This end plate feeds a stack of air valves and anchors its tie bolts. Datum in mm: inner face y 0, tube side x 0, back z 0.
- Valve windows, x / z: exhausts 9-31 / 20.8-26.2 and 13-31 / 56.8-62.2; supply 11.5-31 / 38.8-44.2; pilot supply 14-48 / 5-14.6; pilot exhaust 41-48 / 18.2-35.5.
- A rubber bead, 1 wide and 1.5 high, rings them, its middle at least 1.8 from their edges. The same gasket also rings the valves' working chambers, 9-31 / 29.8-35.2 and 9-31 / 47.8-53.2, and, together with the pilot supply, a pilot channel, 34.6-37.4 / 10-72; the last valve is closed there.
- Outer face: supply G1/4 (seat 20), exhausts G3/8 (seat 23), pilots G1/8; room for a spanner.
- M4 tie bolts reach in 7.5 at x/z 4.3/5, 4.3/83 and 54.5/35, with 3,000 N each.
- An electrical cover sits on x 59: M4 at y 14.7, z 6 and 82; 3 mm dowel at y 14.7, z 16.
- Panel screws M4 enter the back at y 6.5, x 10 and 54.
- 8 bar; at most 25 thick; light; 20,000 a year.

Five galleries must meet five threaded ports in a thin plate. I die-cast it in A380 with the galleries cored, then mill the faces and cut the threads.

The plate is 20 mm thick. Ports are drilled 15 mm deep from outside and the main galleries are cored 6.3 mm deep from inside, so they overlap by 1.3 mm and open into each other. The ports' floors must be cut flat: the point of a 15.25 mm twist drill is 4.6 mm long and would leave only 0.4 mm of the 5 mm floor. The three main ports are 24.5 mm apart, which leaves 24.5 - (20 + 23)/2 = 3 mm between the fittings' seats. That misses the room for a spanner, which fittings with an outer hexagon need: the jaw of an open-ended 17 mm spanner is about 9 mm thick, and beside the G1/4 fitting it finds 24.5 - 17/2 - 23/2 = 4.5 mm once the G3/8 fittings are in. The pilot supply's port is 20.3 mm from the nearer exhaust's, which leaves a 13 mm spanner only 20.3 - 13/2 - 23/2 = 2.3 mm. The main ports can't move apart to the 17/2 + 9 + 23/2 = 29 mm that the jaw needs: the lower exhaust's drilling would then end at z 41.5 - 29 + 15.25/2 = 20.1, short of its gallery at 20.8. So all five ports must get fittings with an inner hexagon, which the model still lacks. A straight key turns them from the end, before the tube goes in, and needs no room beside them. Fittings and silencers that have only an outer hexagon don't suit this plate, and the terminal's instructions must say so.

The bead lies in a groove 1.6 wide and 1.1 deep. That squeezes it by 27%, leaves room for the rubber to spread, and lets the metal faces close.

A bolt's 3,000 N over 7.5 mm of M4 thread, with three quarters of the cylinder counted, is about 42 MPa in shear, which the casting carries. Solid, the plate would weigh 59 x 88 x 20 mm x 2.7 = 0.28 kg, so pockets from both faces hollow it between ports and threads.

CAD program (CadQuery, mm):

```python
"""Port plate."""

import math

import cadquery as cq

STATIONS, PITCH = 8, 14
PLATE = 20
HEIGHT = 59
EDGE_R = 0.8
DEPTH = 88  # from the back to the flat fronts of the plates
STACK = STATIONS * PITCH
TIE_X, TIE_IN = 4.3, 5
TIES = [(TIE_X, DEPTH - TIE_IN), (TIE_X, TIE_IN), (54.5, 35)]  # x, z
STACK_GROOVE = (1.6, 1.1)
STOCK, CAST_FILLET = 0.6, 0.6  # on cast faces that are milled, and in the floors of pockets
M4 = (4, 0.7, 3.3)
M4_CORED = 5.3
PIPES = {"G1/8": (9.73, 0.907, 8.8), "G1/4": (13.16, 1.337, 11.8), "G3/8": (16.66, 1.337, 15.25)}
G18, G14, G38 = PIPES.values()
NOTCH = 41
CHAMBER_MID = 41.5
CHAMBER_PITCH = 9
CHAMBER_END = 31
LAND = 1.8  # from a window's edge to the middle of the gasket's bead
CHAMBER_Z = {port: CHAMBER_MID + n * CHAMBER_PITCH for n, port in enumerate((3, 2, 1, 4, 5), -2)}
CHAMBER_FROM = {3: 9, 2: 9, 1: 11.5, 4: 9, 5: 13}  # in the valves, galleries 1 and 5 keep clear of the drillings for the tubes
CHAMBER = {port: (CHAMBER_FROM[port], CHAMBER_END, z - CHAMBER_PITCH / 2 + LAND, z + CHAMBER_PITCH / 2 - LAND) for port, z in CHAMBER_Z.items()}
SEAL_Z = [CHAMBER_MID + (n - 2.5) * CHAMBER_PITCH for n in range(6)]  # the middles of the webs
PILOT_SUPPLY, PILOT_EXHAUST = (14, 48, 5, 14.6), (NOTCH, 48, 18.2, 35.5)  # galleries 12/14 and 82/84
CHANNEL = (CHAMBER_END + 2 * LAND, NOTCH - 2 * LAND, 10, 72)
GALLERIES = [CHAMBER[3], CHAMBER[1], CHAMBER[5], PILOT_SUPPLY, PILOT_EXHAUST]
LIP, LIP_STEP, SLOT_X, SLOT_W, SLOT_L = 2, 0.4, (26.7, 38.8), 3, 3.1
SLOT_H = 7  # the two slots in each plate's front open into the pocket under them
DEEP, MIDDLE, SHALLOW, GALLERY_DEEP = 17, 14, 11, 6.3  # depths of the pockets that follow
PLATE_POCKETS = {DEEP: [(2.5, 9.7, 9.7, 17), (2.5, 9.7, 66, 78), (11, 43, 76.5, 82), (51.7, 56.8, 19.5, 30.5), (NOTCH, 56.5, 39.5, 75)],
                 MIDDLE: [(2, 5.6, 19, 64)], SHALLOW: [(45, 56.5, 78.5, 85.2), (51.7, 56.8, 7.5, 25)]}
PORT_POCKETS = {DEEP: [], MIDDLE: [(14, 26, CHAMBER[2][2], 33.2), (14, 26, 49.8, CHAMBER[4][3]), (CHANNEL[0] - 0.2, CHANNEL[1] + 0.2, 18, CHANNEL[3]), (*PILOT_EXHAUST[:3], 22.3)],
                SHALLOW: [(30.5, *PILOT_SUPPLY[1:]), PILOT_EXHAUST], GALLERY_DEEP: [*GALLERIES[:3], (PILOT_SUPPLY[0], 28.5, PILOT_SUPPLY[2], 7.4)]}
OUTER_POCKETS = {8.5: [(14, 28.5, 1.8, 5.3), *[(*x, *z) for x in ((7.6, 12), (28, 32.2)) for z in ((25, 34), (49, 58))]],
                 13: [(46.5, 50.3, 10, 16.2)], 16.2: [(3, 9.6, 36, 47), (30.4, 38.5, 36.5, 47), (31.8, 38.5, 60, 74)]}  # between the ports, by the level of their floors
PORTS_X, PORTS_PITCH = 20, 24.5  # leaves 3 mm between the seats of the main fittings, which a key turns by an inner hexagon
PORTS = {"1": (G14, PORTS_X, CHAMBER_MID, 12.5), "3": (G38, PORTS_X, CHAMBER_MID - PORTS_PITCH, 12.5), "5": (G38, PORTS_X, CHAMBER_MID + PORTS_PITCH, 12.5),
         "12/14": (G18, 39, 9.8, 8.5), "82/84": (G18, 44, 29, 8.5)}  # ISO 228 thread, x, z, thread depth
MAIN_PORT_DEEP = 15
MOUNT_X, MOUNT_Y, MOUNT_THREAD, TIE_THREAD = (10, 54), 6.5, 9.2, 9.5  # M4 threads for the machine's screws and for the tie bolts
LID_SCREW_Y = 70.7
LID_SCREW_IN = 6
LID_SCREWS = [(LID_SCREW_Y, z) for z in (LID_SCREW_IN, DEPTH - LID_SCREW_IN)]
LID_THREAD = 11.5
DOWELS, DOWEL, DOWEL_IN = [(LID_SCREW_Y, 16)], (3, 16), 5.5  # ISO 2338; it guides the electrical cover before the valves' contacts enter it


def grown(span, by):
    return span[0] - by, span[1] + by, span[2] - by, span[3] + by


def across(span, start, end, angle=2, corner=1.5, radius=0):
    """A prism along the stack, from a span in x and z, that narrows toward the second level by the draft angle, and may be rounded there."""
    x0, x1, z0, z1 = span
    size, middle = (x1 - x0, z1 - z0), ((x0 + x1) / 2, (z0 + z1) / 2)
    # ZX faces +y and takes z before x
    plane, order, far = ("ZX", -1, ">Y") if end > start else ("XZ", 1, "<Y")
    outline = cq.Sketch().rect(*size[::order]).vertices().fillet(min(corner, 0.45 * size[0], 0.45 * size[1]))
    prism = (
        cq.Workplane(plane, origin=(0, start, 0))
        .center(*middle[::order])
        .placeSketch(outline)
        .extrude(abs(end - start), taper=angle)
    )
    if radius:
        prism = prism.faces(far).edges().fillet(radius)
    return prism


def pockets(body, spans, start, end):
    """Cores blind pockets along the stack out of a casting."""
    for span in spans:
        body = body.cut(across(span, start, end, radius=CAST_FILLET))
    return body


def holes(body, places, d, depth, out=(0, 0, 1)):
    for place in places:
        body = body.cut(cq.Solid.makeCylinder(d / 2, depth, cq.Vector(*place), cq.Vector(*out) * -1))
    return body


def tapped(body, places, thread, depth, out=(0, 0, 1), drilled=None):
    body = holes(body, places, thread[0], depth, out)
    return holes(body, places, thread[2], drilled or depth + 3 * thread[1], out)


def rounded(corners, radius, grow, angle):
    """A prism as deep as the gasket's groove on the rounded and grown outline of corners in x and z."""
    face = cq.Face.makeFromWires(cq.Wire.makePolygon([cq.Vector(x, 0, z) for x, z in corners], close=True))
    outline = face.fillet2D(radius, face.Vertices()).outerWire().offset2D(grow)[0]
    return cq.Workplane("ZX").add(outline).toPending().extrude(STACK_GROOVE[1], taper=angle)


def gasket_groove():
    """The stack gasket rings each of the spool's five chambers, the pilot exhaust, and the pilot supply with its channel."""
    width = STACK_GROOVE[0]
    left, right, (x0, x1, z0, z1), (x2, x3, _, top) = CHAMBER_FROM[3] - LAND, CHAMBER_END + LAND, grown(PILOT_SUPPLY, LAND), grown(CHANNEL, LAND)
    exhaust = grown(PILOT_EXHAUST, LAND)
    spans = [(left, right, low, high) for low, high in zip(SEAL_Z, SEAL_Z[1:])] + [exhaust]
    cells = [[(a, c), (b, c), (b, d), (a, d)] for a, b, c, d in spans] + [[(x0, z0), (x1, z0), (x1, z1), (x3, z1), (x3, top), (x2, top), (x2, SEAL_Z[0]), (x0, SEAL_Z[0])]]
    outline = [(x0, z0), (x1, z0), (x1, exhaust[3]), (x3, exhaust[3]), (x3, top), (x2, top),
               (x2, SEAL_Z[-1]), (left, SEAL_Z[-1]), (left, SEAL_Z[0]), (x0, SEAL_Z[0])]
    groove = rounded(outline, 2, width / 2, 5)
    for cell in cells:
        groove = groove.cut(rounded(cell, 2, -width / 2, -5))
    return groove


def plate_casting(cored):
    """An end plate with its inner face at y = 0; the face toward +y has milling stock."""
    plate = across((0, HEIGHT + STOCK, -STOCK, DEPTH), LIP, PLATE + STOCK, 1, EDGE_R)
    plate = plate.union(across((0, HEIGHT + STOCK, -STOCK, DEPTH - LIP_STEP), LIP, 0, 1, EDGE_R))
    for depth, spans in cored.items():
        plate = pockets(plate, spans + PLATE_POCKETS.get(depth, []), 0, depth)
    for x in SLOT_X:
        plate = plate.cut(across((x - SLOT_W / 2, x + SLOT_W / 2, DEPTH - SLOT_H, DEPTH + LIP), -STOCK, SLOT_L, corner=0.5))
    return plate


def plate_machining(plate):
    plate = plate.intersect(cq.Workplane("XY").box(HEIGHT, PLATE, DEPTH, centered=False))
    lid_threads = [(HEIGHT, y - STACK / 2, z) for y, z in LID_SCREWS]
    dowel_seats = [(HEIGHT, y - STACK / 2, z) for y, z in DOWELS]
    mounting_threads = [(x, MOUNT_Y, 0) for x in MOUNT_X]
    plate = tapped(plate, lid_threads, M4, LID_THREAD, (1, 0, 0))
    plate = holes(plate, dowel_seats, DOWEL[0], DOWEL_IN, (1, 0, 0))
    plate = holes(plate, dowel_seats, DOWEL[0] - 0.2, DOWEL_IN + 1, (1, 0, 0))
    return tapped(plate, mounting_threads, M4, MOUNT_THREAD, (0, 0, -1))


def port_plate_casting():
    plate = plate_casting(PORT_POCKETS)
    length = PLATE + STOCK - TIE_THREAD
    for x, z in TIES:
        plate = plate.cut(cq.Solid.makeCone(
            M4_CORED / 2, M4_CORED / 2 - length * math.tan(math.radians(2)), length,
            cq.Vector(x, PLATE + STOCK, z), cq.Vector(0, -1, 0),
        ))
    for floor, spans in OUTER_POCKETS.items():
        plate = pockets(plate, spans, PLATE + STOCK, floor)
    return plate.cut(gasket_groove())


plate = plate_machining(port_plate_casting())
for thread, x, z, depth in PORTS.values():
    plate = tapped(plate, [(x, PLATE, z)], thread, depth, (0, 1, 0), MAIN_PORT_DEEP)
plate = tapped(plate, [(x, 0, z) for x, z in TIES], M4, TIE_THREAD, (0, -1, 0))

result = plate
```
